- The ring between tyre and motor in a field robot's hub-motor wheel.
- Inside: a magnet ring 142 in diameter with its own steel back, from 24 one side of the wheel's mid-plane to 22 the other. It turns the wheel with 20 N m, 45 at peak.
- Both ends: hub covers with 142 mm spigots, 2 deep, and six M5 screws each on a 153 circle. They reach 8 mm in.
- Outside: a foam-filled tyre with a 163 mm bore. Its beads measure 63 over their outer faces; the covers should squeeze them by 1.5 a side.
- Wheel load up to 920 N, with shocks. Wet soil.
- 48 a year.

The magnets bring their own steel back, so the rim need not carry flux and can be aluminium. It is turned from 6061 tube, which wastes little metal and keeps bore and faces true to each other.

- Length 60: the covers close on its faces and squeeze the 63 mm beads by 1.5 a side.
- Bore 142.04: a glue gap for the magnet ring, and the seat that centres both covers.
- Outside 164, so the 163 mm tyre grips it. The wall is 11 mm, and the M5 holes lie in its middle with 3 mm of metal on each side.
- Threads 12 deep from both ends, more than the screws reach.

One cover's six screws at 5 kN hold 6 x 5,000 x 0.15 x 0.0765 = 344 N m by friction, far above 45. The rim is painted against wet soil, on its outside only: bore, end faces and threads are masked. A coat of 0.05 would more than fill the 0.02 gap round the magnet ring, and under the covers it would creep and slacken the screws.

The part in CadQuery (millimetres):

```python
"""Rim."""

import cadquery as cq

RIM_R = 82
RIM_HALF = 30
MAGNET_OD = 142
RIM_PCD = 153
PITCH = {3: 0.5, 4: 0.7, 5: 0.8, 6: 1, 8: 1.25}


def drilled(body, s, d, depth):
    holes = (
        cq.Workplane("XY", origin=(0, 0, s * RIM_HALF))
        .polarArray(RIM_PCD / 2, 0, 360, 6)
        .circle(d / 2)
        .extrude(-s * depth)
    )
    return body.cut(holes)


def tapped(body, s, m, depth):
    """Blind threads, drilled three pitches deeper."""
    body = drilled(body, s, m, depth)
    return drilled(body, s, round(m - PITCH[m], 1), depth + 3 * PITCH[m])


r = MAGNET_OD / 2
rim = (
    cq.Workplane("XZ")
    .polyline([
        (r + 0.5, -RIM_HALF),
        (RIM_R - 1, -RIM_HALF),
        (RIM_R, 1 - RIM_HALF),
        (RIM_R, RIM_HALF - 1),
        (RIM_R - 1, RIM_HALF),
        (r + 0.5, RIM_HALF),
        (r + 0.02, RIM_HALF - 0.5),
        (r + 0.02, 0.5 - RIM_HALF),
    ])
    .close()
    .revolve(360, (0, 0, 0), (0, 1, 0))
)
for s in (-1, 1):
    rim = tapped(rim, s, 5, 12)

result = rim
```
